A floating tool carriage must not rise on one side only. A cross shaft with a lever at each end links the two sides, and this is the shaft.

Datum: the shaft's middle; y along it.
- It turns in two plain bores of 8.4 mm, each 17 mm long, centred at y ±260.
- Levers of straight 4 mm wire cross its axis at y ±222 and are bonded in. They must be parallel to each other.
- Collars with an 8.2 mm bore slide on over the lever places.
- The carriage bears on the levers up to 187 mm from the axis. When 5 N on one lever is held by the other, the shaft's twist may move it by 10 mm at most there.
- It swings through about 33 degrees, slowly, in mud and water.
- Nothing may stand out beyond y ±275.
- 50 a year.

Twist is the thing to check. 5 N at 187 mm is 0.935 N m. Over the 444 mm between the levers, a solid 8 mm aluminium bar turns 935 x 444 / (26,000 x 402) = 0.040 rad, which is 7.4 mm at the lever, inside the 10 mm allowed. A solid bar also leaves metal round the cross holes, where a thin tube would have little.

It is bright 6061 bar, sawn to 534 mm and anodised against the wet. At 8 mm it has 0.4 mm of play in the bores, so grit doesn't jam it. Each end stops 1.5 mm inside the outer face of its bearing.

The two cross holes are 4.1 mm, a close fit for glue round the 4 mm wire, and leave nearly 2 mm of metal on each side. They are drilled in one jig: any angle between them would tilt the carriage for good.

The model, in CadQuery:

```python
"""Level shaft."""

import cadquery as cq

LEVEL_D = 8
LEVEL_L = 534
LEVER_Y = 222
LEVER_HOLE = 4.1

shaft = cq.Workplane("XZ").circle(LEVEL_D / 2).extrude(LEVEL_L / 2, both=True)
lever_holes = (
    cq.Workplane("YZ")
    .pushPoints([(-LEVER_Y, 0), (LEVER_Y, 0)])
    .circle(LEVER_HOLE / 2)
    .extrude(LEVEL_D, both=True)
)

result = shaft.cut(lever_holes)
```
